Needed: the axle that moves a microscope's specimen slide front to back when a pupil turns a small knob. Positions along the axle are from the inner face of the wall that carries it, outward positive.
- Wall: zinc, 0 to 5 mm, reamed 5 mm bore.
- Rack: zinc, module 0.5, 20 degrees, pitch line 3.15 mm from the axle's centre, from -4.5 to -0.3 mm. Nothing may reach further in than -4.5.
- Slide's deck: zinc, its flat underside covers the teeth on the side away from the rack, 3.6 mm from the axle's centre.
- Knob: bore 5 mm from 6 to 14.8 mm, then 3 mm as far as 21 mm. Its M2.5 set screw sits at 17 mm.
- The slide's 20 mm of travel should take about one turn.
- A rough twist of 0.3 N m must do no harm.
- The knob holds the axle outward against the wall.
- 20,000 a year, indoors, greased.

One turn for 20 mm suggests a pitch circle near 6 mm, so I take 12 teeth of module 0.5, which give 18.8 mm. Shifting them out by 0.3 module sets the rack's pitch line at 3.15 mm and reduces undercut.

Pinion and axle are one piece of brass C360, turned and then hobbed, so no joint between them has to carry the 0.3 N m. Brass also runs well in the zinc wall. The teeth are 4 mm wide and 6.9 mm over the tips. Their outer end faces bear on the wall's inner face and keep the axle from being pulled out.

At full height, the teeth foul the slide's deck: their tips reach 3.65 mm from the centre and the deck lies at 3.6 mm, so they overlap it by 0.05 mm. So the tips are turned down to 6.9 mm across, which leaves a gap of 0.15 mm and keeps the contact ratio with the rack above 1.2.

The journal is 4.96 mm and runs on to 14 mm to centre the knob. The tooth roots are 5.05 mm across, so the hob passes over the journal without marking it.

Beyond it a 2.96 mm stub, 5.5 mm long, has a flat for the set screw. The full twist puts about 60 MPa on the round stub and rather more at the flat, well within drawn brass.

The model, in CadQuery:

```python
"""Y pinion. z runs outward along the axle; the wall's inner face is at z = 40."""

from math import acos, cos, pi, sin, tan
import cadquery as cq

MODULE = 0.5
SHIFT = 0.3
WALL_X = (40, 45)
AXLE_D = 3
Y_TEETH = 12
Y_TIP = 0.6  # in modules; a full 1 would foul the slide's deck
Y_PINION_W = 4
LEAD_D = 5
SEAT_END = 54
AXLE_END = 59.5
GRIP_SCREW_X = 57


def turned(outside):
    """A solid of revolution about z from (diameter, z) pairs."""
    points = [(0, outside[0][1]), *((d / 2, z) for d, z in outside), (0, outside[-1][1])]
    return cq.Workplane("XZ").polyline(points).close().revolve(360, (0, 0), (0, 1))


def gear(plane, teeth, shift=0, backlash=0.05, tip=1, root=1.25):
    """Involute outline, 20 degrees, with a tooth on +x."""
    pitch_r = MODULE * teeth / 2
    base_r, tip_r, root_r = pitch_r * cos(pi / 9), pitch_r + MODULE * (tip + shift), pitch_r - MODULE * (root - shift)
    low = max(base_r, root_r)
    mid = (low + tip_r) / 2

    def involute(r):
        a = acos(min(base_r / r, 1))
        return tan(a) - a

    def half(r):
        return (pi / 2 + 2 * shift * tan(pi / 9) - backlash / MODULE) / teeth + involute(pitch_r) - involute(r)

    def spot(r, k, side):
        a = 2 * pi * k / teeth + side * half(r)
        return r * cos(a), r * sin(a)

    outline = plane.moveTo(*spot(root_r, 0, -1))
    for k in range(teeth):
        if k:
            outline = outline.lineTo(*spot(root_r, k, -1))
        if root_r < low:
            outline = outline.lineTo(*spot(low, k, -1))
        outline = (
            outline.threePointArc(spot(mid, k, -1), spot(tip_r, k, -1))
            .lineTo(*spot(tip_r, k, 1))
            .threePointArc(spot(mid, k, 1), spot(low, k, 1))
        )
        if root_r < low:
            outline = outline.lineTo(*spot(root_r, k, 1))
    return outline.close()


AXLE_FLAT = (GRIP_SCREW_X - 2.5, 1.1)
KNOB_END = [(LEAD_D - 0.04, SEAT_END), (AXLE_D - 0.04, SEAT_END), (AXLE_D - 0.04, AXLE_END - 0.3), (2.4, AXLE_END)]  # the knob's seat, and a stub for its set screw
Y_PINION = [(LEAD_D - 0.04, WALL_X[0]), *KNOB_END]

teeth = gear(cq.Workplane("XY", origin=(0, 0, WALL_X[0] - Y_PINION_W)), Y_TEETH, SHIFT, tip=Y_TIP).extrude(Y_PINION_W)
flat = (
    cq.Workplane("XY", origin=(0, AXLE_FLAT[1], AXLE_FLAT[0]))
    .box(4, 2 - AXLE_FLAT[1], AXLE_END - AXLE_FLAT[0], centered=(True, False, False))
)

result = turned(Y_PINION).union(teeth).cut(flat)
```
